The lift drive of a robot sits on a head plate on top of its column. This part gives the thin-walled column a face to which that plate can be screwed.

Seen from above, origin on the column's turning axis, x forward:
- The column is a steel box, x -70 to 230, y ±150 mm. Sides and back are 6 mm, the back corners rounded to 16 mm outside. The front plate is 15 mm thick and runs on upward past this part.
- The head plate has eight holes for M10 at x -35, 30, 95 and 195, y ±133.
- A counterweight, 160 x 232 mm, centred at x 124, must pass when it is lowered in from above.
- The lift's chains press the head down with 3.4 kN.
- 100 a year; no nuts can be held from inside.

The column's 6 mm edges cannot take an M10, so a 15 mm S235 frame is welded onto them. That depth gives each thread 1.5 diameters, and no nuts are needed inside.

The counterweight decides the opening. It is 240 mm wide, 4 mm more than the weight on each side, and leaves side strips of 30 mm. The screws at y ±133 stand 8 mm clear of the inner edge. The back strip is 25 mm wide.

At the front the frame is left open, like a U. The column's front plate runs past there and closes it, and the two legs are welded to that plate's back at x 215. The outline follows the column, with 16 mm back corners. It is laser-cut in one piece and tapped after welding, so the heat cannot shift the threads.

The model, in FreeCAD:

```python
"""Top flange."""

import FreeCAD as App
import Part
from FreeCAD import Vector


def grid_of(us, vs):
    return [(u, v) for u in us for v in vs]


def both(size, middle=0):
    return (middle - size, middle + size)


COLUMN_BACK, COLUMN_FACE, COLUMN_HALF, WALL, WALL_BEND = -70, 230, 150, 6, 10
RAIL_PLATE_T = 15
WALL_END = COLUMN_FACE - RAIL_PLATE_T
TOP_FLANGE_T = 15
HEAD_BOLTS = grid_of((-35, 30, 95, 195), both(133))
WEIGHT_W = 232


def on_top(points, z=0):
    """Places on a face that looks up."""
    return [Vector(x, y, z) for x, y in points]


def drill(shape, places, d, depth):
    """Holes that go down from their places."""
    return shape.cut([Part.makeCylinder(d / 2, depth, p, Vector(0, 0, -1)) for p in places])


def upright_edges(box):
    """The four vertical edges of a box that stands on z = 0."""
    return [e for e in box.Edges if abs(e.CenterOfMass.z - box.BoundBox.ZMax / 2) < 1e-3]


flange = Part.makeBox(WALL_END - COLUMN_BACK, 2 * COLUMN_HALF, TOP_FLANGE_T, Vector(COLUMN_BACK, -COLUMN_HALF, 0))
back_edges = [e for e in upright_edges(flange) if abs(e.CenterOfMass.x - COLUMN_BACK) < 1e-3]
flange = flange.makeFillet(WALL_BEND + WALL, back_edges)

opening_w = WEIGHT_W + 8
opening = Part.makeBox(400, opening_w, TOP_FLANGE_T, Vector(COLUMN_BACK + 25, -opening_w / 2, 0))
opening = opening.makeFillet(10, upright_edges(opening))
flange = flange.cut(opening)

flange = drill(flange, on_top(HEAD_BOLTS, TOP_FLANGE_T), 10, TOP_FLANGE_T)

result = flange.removeSplitter()
Part.show(result)
```
